- One of two lengthwise members in the chassis of a wheeled ball-passing machine. Distances run forward from its rear end.
- A cross member closes the rear end. Another, 40 mm wide, meets the inner side from 658 to 698 mm.
- Two 40 mm square uprights stand on top, centred at 118 and 478 mm.
- Supports: a castor pivots 20 mm behind the rear end, its plate lying under the first 25 mm. The road-wheel axle is at 608 mm, on a lug on the outer side.
- Floor plates hang underneath on M5 screws at 63, 298, 543, 636 and 680 mm. No nut can be held above them.
- Load: half of a 138 kg machine, taken as 340 N on each upright, plus bumps over thresholds.
- Dry, dusty halls. 1,200 a year.

The rail is a beam between castor and axle, 628 mm apart. With 340 N on each upright, the largest moment is about 46 N m, under the rear one. A 40 × 40 × 2 mm square tube has a section modulus near 3,470 mm³, so it sees 13 MPa, and about 15 MPa at the floor-screw hole between the uprights. That leaves ample room for bumps.

The 40 mm width matches the uprights. Between its 4 mm corner radii the top is flat for only 32 mm, so their front and rear walls stand on it, while the welds along their side walls must fill the gap over the rounded corners. S235 tube welds readily and needs only a saw cut and drilling. The length is 698 mm, flush with the front cross member.

Five 7 mm holes go through the bottom wall only. They take blind rivet nuts for the M5 floor screws, since the inside is closed off. The top wall stays whole under the uprights. The rail is powder-coated after welding.

The part in build123d (millimetres):

```python
"""Side rail. z runs forward from its rear end, and +x is up, so the floor screws' holes are on the -x side."""

import math
from build123d import *

def sin(a):
    return math.sin(math.radians(a))


def cos(a):
    return math.cos(math.radians(a))


SIDES = (-1, 1)
RIVET_HOLE = 7
RAIL = 40
RAIL_WALL = 2
RAIL_Y = 180
RAIL_FRONT = 440
MAST_X = -278
RAIL_REAR = MAST_X + RAIL / 2
TRAY_SCREWS, NOSE_SCREWS = [[(x, s * RAIL_Y) for x in row for s in SIDES] for row in ((-195, 40, 285), (378, 422))]
FLOOR_SCREWS = TRAY_SCREWS + NOSE_SCREWS
LOW = (Align.CENTER, Align.CENTER, Align.MIN)


def at(x, y, z, way=(0, 0, 1), across=None):
    """The place of a piece whose z runs along way and whose x runs along across."""
    return Plane((x, y, z), x_dir=across or ((1, 0, 0) if abs(way[0]) < 0.9 else (0, 0, 1)), z_dir=way).location


def polar(r, angle):
    return (r * cos(angle), r * sin(angle))


size = RAIL
wall = RAIL_WALL
length = RAIL_FRONT - RAIL_REAR
holes = [(x - RAIL_REAR, 180, RIVET_HOLE, False) for x, y in FLOOR_SCREWS if y > 0]

with BuildPart() as tube:
    with BuildSketch():
        RectangleRounded(size, size, 2 * wall)
        RectangleRounded(size - 2 * wall, size - 2 * wall, wall, mode=Mode.SUBTRACT)
    extrude(amount=length)
    for z, bearing, d, both in holes:
        with Locations(at(0, 0, z, (*polar(1, bearing), 0), (0, 0, 1))):
            Cylinder(d / 2, 2 * size, align=(Align.CENTER,) * 3 if both else LOW, mode=Mode.SUBTRACT)

result = tube.part
```
